- Carries the undriven side of a tilting platform on a toy turret, and swings with it from 40° down to 45° up.
- Measured from the tilt axis, y forward and z up, with the platform level.
- Pivot: a fixed steel pin, 2 mm across, at the origin. It turns slowly and dry.
- Platform: underside at z 22, 2.5 thick, with a slot 10.2 x 2.7 centred at y 0. Tapping screws of 2.3 x 7 come down at y ±8.7 and reach 4.5 below it.
- Turret wall: 0.6 mm away on the inner side. Its screw heads stand 1.7 proud, from 36.8 mm radius outwards. A soft retainer, 6.5 across, sits on the pin outside.
- Load: 5.3 N fore and aft at the pin, this side's share of a 10 N push on the barrel.
- Yearly need: 10,000.

The load lies in the plane of the part, so a flat 2.5 mm plywood panel is stiff enough, and a laser cuts it complete.

The pin runs straight in the wood: 5.3 / (2 x 2.5) = 1.1 MPa on average, at slow and rare movement, doesn't call for a bush. The hole is 2.3, because 0.3 play keeps it free when the wood swells.

From a round head of radius 10.5 at the pin, the cheek widens to 40 mm under the platform. The push acts 22 mm below that joint, so it rocks the joint with 5.3 x 22 = 117 N mm. Two screws 17.4 apart resist that with at most 7 N each, and the wide shoulder bears on the platform.

A 10 mm tab locates the cheek in the slot. The screws enter slits 1.5 wide and 5 deep.

The farthest corner is under 30 mm from the pin, so the cheek swings clear of the wall's screw heads despite the 0.6 mm gap.

The part in CadQuery (millimetres):

```python
"""Idle cheek, drawn flat about the tilt axis: x here is the brief's y (forward), y is its z (up), and z runs through the thickness from its middle."""

import cadquery as cq

PLY = 2.5
RUNNING = 0.3
TAB = 10
SLIT_W, SLIT_DEEP = 1.5, 5
PIN_D = 2
CHEEK_H, CHEEK_W, CHEEK_R, CHEEK_SCREW = 22, 40, 10.5, 8.7


def tabs(places, length):
    return cq.Workplane("XY").pushPoints(places).box(length, PLY, PLY)


def slits(places):
    """The pilot of a screw that enters a panel's edge."""
    return cq.Workplane("XY").pushPoints(places).box(SLIT_W, 2 * SLIT_DEEP, PLY)


neck = 5
cheek = (
    cq.Workplane("XY")
    .polyline([(-CHEEK_R + 1, neck - 2.5), (CHEEK_R - 1, neck - 2.5), (CHEEK_W / 2, 12), (CHEEK_W / 2, CHEEK_H),
               (-CHEEK_W / 2, CHEEK_H), (-CHEEK_W / 2, 12)])
    .close()
    .extrude(PLY / 2, both=True)
    .union(cq.Workplane("XY").circle(CHEEK_R).extrude(PLY / 2, both=True))
)

# the neck and the lower corners of the wide part
cheek = cheek.edges("|Z").filter(lambda e: neck - 2.5 < e.Center().y < CHEEK_H - 1).fillet(4)

cheek = (
    cheek
    .union(tabs([(0, CHEEK_H + PLY / 2)], TAB))
    .cut(slits([(s * CHEEK_SCREW, CHEEK_H) for s in (-1, 1)]))
    .faces(">Z").workplane(origin=(0, 0, 0))
    .hole(PIN_D + RUNNING)
)

result = cheek
```
